- Protects a Ø24 torch cable where it passes down through the steel bore of a robot's tool flange. The flange turns ±210° with the torch and twists the cable, which also leans against the bore as the wrist bends.
- Heights are measured from the wrist's bend axis, upward positive.
- Steel bore: Ø44, from the flange face at -125 to the gear's upper edge at -61.
- Below the flange face an insulating disc is screwed on. It has a pocket Ø47.4, 2 mm deep, open towards the flange.
- It must come out downward when the torch is off, without special tools.
- Warm, with some welding dust.
- Needed: 100 a year.

The cable rubs here all day, so the liner should be slippery and spare the cable's jacket. Acetal does that, and it turns cleanly from tube stock.

The body is Ø43.8, a slip fit in the 44 mm bore. With a 38 mm bore the wall is 2.9 mm, and the cable has 7 mm of room all round to lean as the wrist bends.

I hold it without screws. A collar, Ø47 and 1.8 mm thick, lies in the pocket in the insulating disc and is trapped against the flange face. With the disc off, the liner draws out downward. The pocket is 2 mm deep, which leaves 0.2 mm for tolerance: with a collar of 2 mm, one that came out 0.1 mm too thick would hold the disc, and the torch with it, off the flange face. The liner can drop by that 0.2 mm and still stands 0.8 mm past the gear's edge.

It reaches up to -60, 1 mm past the gear's edge, so the cable never touches steel there. The last 3 mm of the bore open from 38 to 41 mm, because that is the edge the cable bends over.

CAD program (FreeCAD, mm):

```python
"""Flange liner."""

import FreeCAD as App
import Part
from FreeCAD import Vector

SLIP = 0.1  # gap between the body and the steel bore, on the radius
FLANGE_DROP = 125
WRIST_TOP = -60
WRIST_BORE = 44
COLLAR_T = 1.8  # 0.2 less than the depth of the insulating disc's pocket, so that the disc seats on the flange


def turned(corners):
    """Revolves corners (radius, height) about Z."""
    points = [Vector(r, 0, z) for r, z in corners]
    face = Part.Face(Part.makePolygon(points + points[:1]))
    return face.revolve(Vector(0, 0, 0), Vector(0, 0, 1), 360)


FLANGE_LINER_PROFILE = [
    (19, -FLANGE_DROP - COLLAR_T),
    (23.5, -FLANGE_DROP - COLLAR_T),
    (23.5, -FLANGE_DROP),
    (WRIST_BORE / 2 - SLIP, -FLANGE_DROP),
    (WRIST_BORE / 2 - SLIP, WRIST_TOP),
    (20.5, WRIST_TOP),
    (19, WRIST_TOP - 3),
]

# keeps the torch cable off the steel; the insulator holds its collar
liner = turned(FLANGE_LINER_PROFILE)

result = liner
Part.show(result)
```
